Part: the loose flange that clamps the diamond blade of a handheld marble cutter saw from the open side. The user takes it off at every blade change, on site, in stone dust.

All distances run outward from the blade's outer face.

- Behind the blade, a flange driven by the spindle supports it on a ring from 28 to 36 mm across. That flange's 22.2 mm centring boss comes through the blade and stands 0.8 mm proud.
- The spindle nose is 13.97 mm across with two flats 11.9 mm apart, and ends at 6.5 mm. It must drive your part.
- An M7 left-hand bolt, 15 mm long under its 16.5 mm collar, screws into the nose, which is threaded 14.5 mm deep. It is tightened to 8 N m and pulls about 5.7 kN.

A pinched blade puts 4 N m on the spindle. The user needs to hold the spindle still with a spanner on your part while turning the bolt. We build 60,000 saws a year, with one in each.

The blade should be squeezed only where it is backed, so the clamping face is a ring from 28 to 36 mm across. Pressure further in would bend the thin blade. Inside the ring the face is sunk 1.2 mm, which clears the 0.8 mm boss by 0.4 mm. At 5.7 kN and 0.15 friction, the two faces hold 5,700 × 0.15 × 2 × 0.016 = 27 N m against the 4 N m pinch.

The part is 9 mm high. The bolt's collar therefore seats 2.5 mm beyond the nose and always pulls on the flange, never on the spindle's end.

A 14 mm hole with flats 12 mm apart slides over the nose by hand and turns with it. Outside, a 25 mm hub carries two flats for a 21 mm spanner, 4 mm high. The thinnest wall between them and the hole is 3.5 mm.

Round, stepped and wanted by the ten thousand, it suits cold heading from C10C wire, with little waste. The hole is pierced and then broached, and the surface is blackened.

The model, in FreeCAD:

```python
"""Outer flange. Z = 0 is the blade's outer face, and outward is -Z."""

import FreeCAD as App
import Part
from FreeCAD import Vector

FLANGE_R = 18
FLANGE_T = 5
RECESS_R = 14
HUB_D = 25
HUB_FLATS = 21
HUB_Z = -9
OUTER_FLANGE = [(0, HUB_Z), (HUB_D / 2 - 0.6, HUB_Z), (HUB_D / 2, HUB_Z + 0.6), (HUB_D / 2, -FLANGE_T), (FLANGE_R - 0.8, -FLANGE_T),
                (FLANGE_R, 0.8 - FLANGE_T), (FLANGE_R, 0), (RECESS_R, 0), (RECESS_R - 1, -1.2), (0, -1.2)]
NOSE_D = 14
NOSE_FLATS = 12


def turned(*points):
    """Round about Z, from the (radius, z) corners of its section."""
    corners = [Vector(r, 0, z) for r, z in points]
    section = Part.Face(Part.makePolygon(corners + corners[:1]))
    return section.revolve(Vector(0, 0, 0), Vector(0, 0, 1), 360)


def double_d():
    nose = Part.makeCylinder(NOSE_D / 2, 24, Vector(0, 0, -12))
    return nose.common(Part.makeBox(NOSE_FLATS, 20, 24, Vector(-NOSE_FLATS / 2, -10, -12)))


def flange(outline):
    return turned(*outline).cut(double_d())


hub_h = -HUB_Z - FLANGE_T
flats = Part.makeCylinder(HUB_D, hub_h, Vector(0, 0, HUB_Z))
flats = flats.cut(Part.makeBox(60, HUB_FLATS, hub_h, Vector(-30, -HUB_FLATS / 2, HUB_Z)))

result = flange(OUTER_FLANGE).cut(flats).removeSplitter()
Part.show(result)
```
